A folding drone arm turns on this pin. Two aluminium cheeks, 40 mm over their outer faces and 28 mm apart inside, have 5.00 mm reamed bores in line; the arm's nylon root fills the space between them and has a 5 mm reamed eye. In flight the root pulls on the pin with up to 730 N, square to its axis. The arm is folded by hand through 90 degrees a few times a day, in spray mist that contains copper and sulphur. A dealer must be able to take the pin out with hand tools. Yearly need: 1,200.

Spray mist and a reamed aluminium bore call for a pin that doesn't rust in place, so it is turned from 17-4PH stainless bar, bought aged to H1025; it needs no heat treatment after turning. The shank is 4.96 mm, which leaves 0.04 mm of play in the bores. It is cut by the load at two planes: 730 / (2 × 19.3 mm²) = 19 MPa, which is little. Bending is what counts: with the pull spread over the root's 28 mm and over 6 mm in each cheek, the moment is 730 × (28 + 2 × 6) / 8 = 3,650 N mm, and on the shank's section modulus of 12.0 mm³ that makes 304 MPa. Annealed 303 is easier to turn, but yields at about 240 MPa, so a pin of it can stay bent and jam in its bores. The aged 17-4PH yields at 1,000 MPa, 3.3 times the stress.

An 8 mm head, 1.5 mm thick, stops it at one cheek. At the other end a groove for an E-clip begins 40.2 mm under the head, so the clip sits just outside the 40 mm over the cheeks with 0.2 mm to spare. The groove's 4 mm core therefore carries none of the arm's load. The clip comes off with a screwdriver. A 0.5 mm chamfer at the tip leads the pin through both cheeks and the eye.

The model, in CadQuery:

```python
"""Hinge pin, of 17-4PH stainless aged to H1025: annealed 303 would stay bent."""

import cadquery as cq

PIN_D, PIN_HEAD, PIN_HEAD_H = 5, 8, 1.5
PIN_GROOVE, PIN_GROOVE_W = 4, 0.75  # for a DIN 6799 clip
BRACKET_HALF = 20

PIN_SHANK, PIN_CLIP = PIN_D - 0.04, 2 * BRACKET_HALF + 0.2
PIN_L = PIN_CLIP + 2.8

r, g = PIN_SHANK / 2, PIN_GROOVE / 2
pin = (
    cq.Workplane("XZ")
    .polyline([
        (0, PIN_HEAD_H),
        (PIN_HEAD / 2 - 0.3, PIN_HEAD_H),
        (PIN_HEAD / 2, PIN_HEAD_H - 0.3),
        (PIN_HEAD / 2, 0),
        (r, 0),
        (r, -PIN_CLIP),
        (g, -PIN_CLIP),
        (g, -PIN_CLIP - PIN_GROOVE_W),
        (r, -PIN_CLIP - PIN_GROOVE_W),
        (r, 0.5 - PIN_L),
        (r - 0.5, -PIN_L),
        (0, -PIN_L),
    ])
    .close()
    .revolve(360, (0, 0, 0), (0, 1, 0))
)

result = pin
```
